This is the back half of a rolling toy insect's body; 120,000 a year. Datum: drive axle at x = 0, z = 7.5 mm, head toward −x.

- Meets the lower shell on a seam from x = −82 to 48, up to 37 mm wide, at z ≈ 22 to 23 along the abdomen and rising to 49.5 at the neck.
- The lower shell has screw floors ending at z = 45.4, 26.2 and 21.6, at x = −69, −35.6 and 41, for 1.7 × 5 screws from below.
- Forms half the head's bearing: 5.4 mm peg on z = 49.5, with an O-ring 1 mm thick.
- Closes the top of a leg notch in each flank, x = −26.8 to −0.2; legs swing below z = 19.5.
- Backs up the gearbox (top z = 25.9, x = 0.5) against 20 N from its two wheels, which stand evenly about y = 0, and keeps the cell contacts (top z = 22.75, x = 22, y = ±10.1) and a nut (x = 32.2, pocket top z = 18.5) in place.
- Takes two 2.4 mm wing pegs, x = −28 and 20.
- An infrared receiver at x = −15 looks upward.

The shell must close the body and also hold down what lies in it, so one ABS moulding with a 1.4 mm wall does both. Its skin leans 3° to leave the tool.

Three bosses, 3.6 mm at their tips, take the screws in cored holes 4.5 mm deep. Two 3 mm posts end 0.2 mm above the gearbox, at y = −2 and 7. The one nearer the middle takes 20 × 7 / 9 = 15.6 N and sees 15.6 / 7.1 = 2.2 MPa, which is little for ABS. A third post ends 0.2 mm over the nut's pocket, and two ribs stop 0.2 mm above the contacts, so nothing is clamped by chance.

Flaps hang into the leg notches down to z = 19.7, just above the legs. They stand 0.35 mm clear of the notch's sides, which slope at 3° so that the shells close without scraping.

The neck has a 5.6 mm bore and a 6.9 mm groove for the ring. That leaves 0.75 mm for a 1 mm ring, which gives the head its friction. A 15 mm square window lets the receiver see out.

CAD program (FreeCAD, mm):

```python
"""Upper shell."""

import math

import FreeCAD as App
import Part
from FreeCAD import Vector

WHEEL_D = 15
AXLE_Z = WHEEL_D / 2
DRAFT = 1
SKIN_DRAFT = SHUT_OFF = 3
WALL = 1.4
BODY = [(-82, 5, 44.5, 53.6, 49.5), (-79.5, 6.2, 44, 54.6, 49.4), (-76, 6.7, 43.9, 54.9, 48.2), (-71, 6.6, 42.8, 53.8, 45.9),
        (-63, 5.7, 38.4, 50.2, 41.6), (-55, 5.4, 32.4, 45.3, 36.4), (-47, 5.9, 26.4, 39.8, 32.4), (-41, 7.5, 20.8, 36.2, 29.8),
        (-37.5, 9.1, 15.6, 34.9, 27.9), (-34, 11, 13, 34.8, 26), (-26, 15, 7.6, 36.2, 23.3), (-15, 18.1, 4.3, 37.5, 22.3),
        (-4, 18.6, 4, 37.5, 22.3), (8, 17.5, 4.4, 36.5, 22.3), (20, 15.5, 7, 34.5, 22.5), (32, 12.5, 11, 31.5, 22.8),
        (42, 8.1, 16, 28.4, 23), (46, 5, 19, 26.6, 23), (48, 2.4, 21.2, 24.8, 23)]
BACK_FULLNESS = 2
NECK_COLLAR_X = -79.5
SLOT_X = (-26.8, -0.2)
SLOT_Z = (13.8, 19.7)
FLAP_GAP = 0.35
WING_PEGS, WING_PEG_D = (-28, 20), 2.4
HEAD_Z = 49.5  # the hollow head is parted at this height
HEAD_PEG_D = 5.4
NECK_LIP = 0.9
RING_GROOVE = (6.9, 1.2)
CASE_IN = (-7.3, 2.3)
CASE_SCREW_AT = (0.5, 16.4)
CASE_BOSS_D = 3.9
RELIEF = (3, 2)
NUT_POCKET = 2.4
PILOT_D = 1.35
BOSS_D = 3.6
FLOOR = 1.2
PILOT_L = 4.5
SHELL_SCREWS = [(-69, 44.2), (-35.6, 25), (41, 20.4)]  # x, height of the head's seat
BAY, BAY_WALLS, BAY_AT = (12.1, 18.6), (1.3, 1.6), (22, 17)  # across and along three LR44; side and end wall; x and z
CONTACT_T = 0.15
CONTACT_R = 0.6
CONTACT_RISE = 5
DOOR_SCREW = (32.2, 12.9)
RECEIVER_AT = (-15, 0.9)
WINDOW = 15


def between(rows, x):
    """The row at x, on curves that pass through the given rows and never overshoot them."""
    rates = [[(v - u) / (b[0] - a[0]) for u, v in zip(a, b)] for a, b in zip(rows, rows[1:])]
    slopes = [rates[0], *([2 * p * q / (p + q) if p * q > 0 else 0 for p, q in zip(a, b)] for a, b in zip(rates, rates[1:])), rates[-1]]
    k = min(max(sum(r[0] <= x for r in rows) - 1, 0), len(rows) - 2)
    h = rows[k + 1][0] - rows[k][0]
    t = (x - rows[k][0]) / h
    return [(1 + 2 * t) * (1 - t) ** 2 * a + t * (1 - t) ** 2 * h * p + t * t * (3 - 2 * t) * b + t * t * (t - 1) * h * q
            for a, b, p, q in zip(rows[k], rows[k + 1], slopes[k], slopes[k + 1])]


def distances(rows):
    """The distance run along the outline at each row."""
    run = [0]
    for a, b in zip(rows, rows[1:]):
        run.append(run[-1] + math.dist(a, b))
    return run


def even(rows, count):
    """So many rows at even steps along the outline, for a loft without bulges."""
    run = distances(rows)
    table = [(s, *r) for s, r in zip(run, rows)]
    return [between(table, run[-1] * k / (count - 1))[1:] for k in range(count)]


def spline(points):
    """A smooth edge through points, one unit of its parameter apart."""
    curve = Part.BSplineCurve()
    curve.interpolate(Points=points, Parameters=[float(k) for k in range(len(points))])
    return curve.toShape()


def arch_point(half, crown, rim, fullness, angle):
    """(y, z) on a section's arch, so many degrees from its crown; the flanks lean in by the skin's draft."""
    rise, reach = (abs(f(math.radians(angle))) ** (2 / fullness) for f in (math.cos, math.sin))
    lean = math.tan(math.radians(SKIN_DRAFT)) * abs(crown - rim)
    return math.copysign((half - lean * rise) * reach, angle), rim + (crown - rim) * rise


def arch(x, half, crown, rim, fullness):
    """One section of a half shell, carried on past its rim."""
    past = 0.38 * (rim - crown)
    foot = (half + math.tan(math.radians(SKIN_DRAFT)) * abs(past), rim + past)
    fine = [(-foot[0], foot[1]), *(arch_point(half, crown, rim, fullness, a) for a in range(-90, 91, 2)), foot]
    run = distances(fine)
    points = []
    for k in range(19):
        s = run[-1] * k / 18
        i = min(sum(r <= s for r in run) - 1, len(run) - 2)
        y, z = (u + (v - u) * (s - run[i]) / (run[i + 1] - run[i]) for u, v in zip(fine[i], fine[i + 1]))
        points.append(Vector(x, y, z))
    return Part.Wire([spline(points), Part.makeLine(points[-1], points[0])])


def half_skin(rows, fullness, inset, start, end, count):
    """A smooth solid through rows (x, half width, crown, rim) from x = start to end, lying inset under the skin."""
    sections = []
    for x, *_ in even([between(rows, start), *(r for r in rows if start + 0.5 < r[0] < end - 0.5), between(rows, end)], count):
        (_, half, crown, rim), ahead = between(rows, x), between(rows, x + 0.01)
        side, top = (inset * min(math.hypot(1, (b - a) / 0.01), 1.45) for a, b in zip((half, crown), ahead[1:]))
        sections.append(arch(x, half - side, crown - math.copysign(top, crown - rim), rim, fullness))
    return Part.makeLoft(sections, True, False, False, 8)


def beyond(line, side, lift=0.0):
    """All that lies above (side 1) or below (-1) a parting line of points (x, z)."""
    points = [Vector(x, -60, z + lift) for x, z in line]
    a, b = points[0] - Vector(40, 0, 0), points[-1] + Vector(40, 0, 0)
    corners = [points[-1], b, Vector(b.x, -60, side * 120), Vector(a.x, -60, side * 120), a, points[0]]
    curve = Part.BSplineCurve()
    curve.interpolate(points)
    outline = Part.Wire([curve.toShape(), *(Part.makeLine(p, q) for p, q in zip(corners, corners[1:]))])
    return Part.Face(outline).extrude(Vector(0, 120, 0))


def rod(path, step=2.5):
    """A round rod along points (x, y, z, thickness) in a plane across x."""
    rows = even(path, max(5, round(sum(math.dist(a, b) for a, b in zip(path, path[1:])) / step)))
    line = spline([Vector(*r[:3]) for r in rows])
    seam = Vector(1, 0, 0)
    sections = []
    for k, r in enumerate(rows):
        way = line.tangentAt(float(k))
        circle = Part.Wire([Part.makeCircle(r[3] / 2)])
        circle.Placement = App.Placement(Vector(*r[:3]), App.Rotation(seam, way.cross(seam), way, "ZXY"))
        sections.append(circle)
    return Part.makeLoft(sections, True, False, False, 8)


def post(x, y, z0, z1, d, draft=DRAFT):
    """A round boss or core pin, d across at z1, that widens by its draft toward z0."""
    base, way, height = Vector(x, y, z0), Vector(0, 0, math.copysign(1, z1 - z0)), abs(z1 - z0)
    grow = height * math.tan(math.radians(draft))
    return Part.makeCone(d / 2 + grow, d / 2, height, base, way) if draft else Part.makeCylinder(d / 2, height, base, way)


def pilot(x, y, mouth, bottom):
    """A cored hole in which a screw forms its own thread."""
    return post(x, y, mouth, bottom, PILOT_D - 0.05, 0.7)


def block(xs, ys, z0, z1, draft=DRAFT):
    """A rib or pocket over xs and ys at z1, that widens by its draft toward z0."""
    (x0, x1), (y0, y1), grow = sorted(xs), sorted(ys), abs(z1 - z0) * math.tan(math.radians(draft))
    low, high = (grow, 0) if z0 < z1 else (0, grow)
    # A wedge tapers along y, so it is drawn lying down and then stood up
    wedge = Part.makeWedge(x0 - low, min(z0, z1), -y1 - low, -y1 - high, x0 - high,
                           x1 + low, max(z0, z1), -y0 + low, -y0 + high, x1 + high)
    return wedge.rotated(Vector(0, 0, 0), Vector(1, 0, 0), 90)


def span(middle, size):
    return middle - size / 2, middle + size / 2


def along_x(x0, x1, y, z, d):
    return Part.makeCylinder(d / 2, abs(x1 - x0), Vector(min(x0, x1), y, z), Vector(1, 0, 0))


SEAM = [(r[0], r[4]) for r in even(BODY, 50)]
NECK_END = (BODY[0][0], BODY[0][0] + WALL)
RING_X = (NECK_END[0] + NECK_LIP, NECK_END[0] + NECK_LIP + RING_GROOVE[1])
DOOR_NUT_TOP = DOOR_SCREW[1] + FLOOR + RELIEF[1] + NUT_POCKET


def back(inset=0.0):
    rows = [(x, half, high, seam) for x, half, _, high, seam in BODY]
    return half_skin(rows, BACK_FULLNESS, inset, BODY[0][0] + inset, BODY[-1][0] - 1.6 * inset, 50)


def ring(x, d=1.0, sunk=0.25):
    """A soft ridge across the back."""
    _, half, _, high, seam = between(BODY, x)
    path = [(x, *arch_point(half - sunk, high - sunk, seam, BACK_FULLNESS, a), d) for a in (-90, *range(-84, 85, 7), 90)]
    return rod([(*path[0][:2], seam - 0.7, d), *path, (*path[-1][:2], seam - 0.7, d)], min(half / 6, 2))


def neck_hole():
    """The head's seat, with the O-ring's groove behind its lip."""
    seat = along_x(NECK_END[0] - 1, RING_X[0], 0, HEAD_Z, HEAD_PEG_D + 0.2)
    return seat.fuse(along_x(RING_X[0], RING_X[1] + 0.05, 0, HEAD_Z, RING_GROOVE[0]))


def neck_wall():
    return block((RING_X[0], RING_X[1]), (-8, 8), 40, 58, 0)


def outside():
    """All that lies outside the middle of the upper shell's wall."""
    return beyond(SEAM, 1, -0.2).cut(back(WALL / 2))


def flaps():
    """The room of the two flaps that hang from the upper shell into the leg slots."""
    inset = FLAP_GAP - (SLOT_Z[1] - SLOT_Z[0]) * math.tan(math.radians(SHUT_OFF))
    xs = (SLOT_X[0] + inset, SLOT_X[1] - inset)
    return [block(xs, (side * 9, side * 70), 30, SLOT_Z[1], SHUT_OFF) for side in (-1, 1)]


def back_pockets():
    """Holes for the wing's pegs and the window over the infrared receiver."""
    out = [post(x, 0, 45, between(BODY, x)[3] - 3.4, WING_PEG_D + 0.1, 0) for x in WING_PEGS]
    return [*out, block(span(RECEIVER_AT[0], WINDOW), span(0, WINDOW), 45, 33, SHUT_OFF)]


def make_upper_shell():
    shell = back().fuse(ring(NECK_COLLAR_X, 2, 0.75))
    below = beyond(SEAM, -1)
    room = below
    for flap in flaps():
        room = room.cut(flap)
    shell = shell.cut(room).cut(back(WALL))
    bosses = [post(x, 0, z + 14, z + FLOOR, BOSS_D) for x, z in SHELL_SCREWS]
    bosses += [post(x, 0, 45, between(BODY, x)[3] - 3.4, WING_PEG_D + 2) for x in WING_PEGS]
    # Two posts above the axle take the wheels' load from the gearbox, and one keeps the door's nut in its pocket
    bosses += [post(CASE_SCREW_AT[0], -z, 45, AXLE_Z + CASE_SCREW_AT[1] + CASE_BOSS_D / 2 + 0.2, 3) for z in (CASE_IN[0] + 0.3, CASE_IN[1] - 0.3)]
    bosses += [post(DOOR_SCREW[0], 0, 45, DOOR_NUT_TOP + 0.2, 2.6)]
    bosses += [block(span(BAY_AT[0], 3), span(side * (BAY[1] + BAY_WALLS[1]) / 2, 1.2), 40, BAY_AT[1] + CONTACT_RISE + CONTACT_R + CONTACT_T + 0.2)
               for side in (-1, 1)]  # keep the contacts on their walls
    skin = outside()
    for boss in [*bosses, neck_wall().cut(below)]:
        shell = shell.fuse(boss.cut(skin))
    for x, z in SHELL_SCREWS:
        shell = shell.cut(pilot(x, 0, z, z + FLOOR + PILOT_L))
    for hole in [*back_pockets(), neck_hole()]:
        shell = shell.cut(hole)
    return shell


result = make_upper_shell()
Part.show(result)
```
